At the top of a forklift mast, a chain pulley and a sheave for a hose or cable share one axle between two lugs. Positions are in mm along the axle, from the outside of the first lug.

- Lugs: 0 to 12 and 72.4 to 84.4, both reamed to 25 after welding.
- Chain pulley: on a roller bearing with a 25 bore, centred at 54.4. The bearing's inner ring does not turn.
- Sheave: plain plastic bore of 25.2, centred at 24.4, turning slowly on the axle under light load.
- The chain loads its pulley with up to 22 kN at the relief valve's pressure, 15 kN in normal lifting.
- The axle goes in from the first lug's side and must come out again for service. A standard 25 mm circlip is stocked.
- 800 a year; indoor air.

The bores fix the diameter at 25 mm, so the question is whether that is strong enough. With 22 kN at 54.4 and the lugs' centres at 6 and 78.4, the bending moment is 22 × 48.4 × 24 / 72.4 = 353 N·m. On 1,534 mm³ that is 230 MPa, and about 157 MPa in normal lifting. C45 bar carries this without hardening.

The pin is turned between chuck and centre. A head of 34 mm, 4 mm thick, stops against the first lug. A 23.9 mm groove for the circlip begins 0.2 mm beyond the second lug, so the clip goes on without force. Another 2.5 mm of full diameter behind the groove backs the clip. A 1 mm chamfer leads the pin through the bearing and both lugs. At a plain 25.00 the shank could be 0.01 mm too thick for the bearing, whose bore may measure 24.990. It is turned to 25 f6, 24.967 to 24.980, so that it slides in and comes out again.

The shank is plain, so the sheave turns on a smooth surface. It stays bright, with no coating to add thickness.

CAD program (build123d, mm):

```python
"""Pulley pin."""

from functools import cache
from build123d import *

LUG_X, LUG_T = (91.6, 164), 12
SHANK = 24.974  # the middle of 25 f6, which slides through a bearing's bore
C45 = "steel C45"
BRIGHT = "steel"


def outline(corners):
    """A sketch through corners (u, v) or (u, v, radius)."""
    with BuildSketch(mode=Mode.PRIVATE) as sketch:
        with BuildLine():
            Polyline(*[c[:2] for c in corners], close=True)
        make_face()
        for u, v, radius in [c for c in corners if len(c) > 2 and c[2]]:
            fillet(sketch.vertices().sort_by_distance((u, v, 0))[0], radius)
    return sketch.sketch


def spun(profile, mode=Mode.ADD, at=Location()):
    """Revolves corners (diameter, z) or (diameter, z, radius) about z."""
    section = at * (Plane.XZ * outline([(d / 2, *rest) for d, *rest in profile]))
    revolve(section, Axis.Z.located(at), mode=mode)


def steps(start, *lands, lead=(0.5, 0.5)):
    """Corners of a stepped shaft from lands (diameter, up to z), with a chamfer at each end; a bore takes negative chamfers."""
    corners = []
    for d, z in lands:
        corners += [(d, start), (d, z)]
        start = z
    (d0, z0), (d1, z1) = corners[0], corners[-1]
    first = [(d0 - 2 * lead[0], z0), (d0, z0 + abs(lead[0]))] if lead[0] else corners[:1]
    last = [(d1, z1 - abs(lead[1])), (d1 - 2 * lead[1], z1)] if lead[1] else corners[-1:]
    return first + corners[1:-1] + last


def turned(outside, inside=None):
    spun(outside + (inside or [(0, outside[0][1]), (0, outside[-1][1])])[::-1])


PIECES = {}


def listed(make, name, facts):
    piece = cache(make)
    piece.title = name or make.__name__[5:].replace("_", " ").capitalize()
    PIECES[piece.title] = facts
    return piece


def made(material, finish, name=None, **facts):
    return lambda make: listed(make, name, {"folder": make.__name__[5:], "material": material, "finish": finish, **facts})


def headed_pin(grip, head=34):
    """A 25 mm pin with a head under z = 0 and a groove for DIN 471."""
    turned(steps(-4, (head, 0), (SHANK, grip + 0.2), (23.9, grip + 1.5), (SHANK, grip + 5), lead=(0.5, 1)))


@made(C45, BRIGHT)
def make_pulley_pin():
    with BuildPart() as part:
        headed_pin(LUG_X[1] - LUG_X[0] + LUG_T)
    return part.part


result = make_pulley_pin()
```
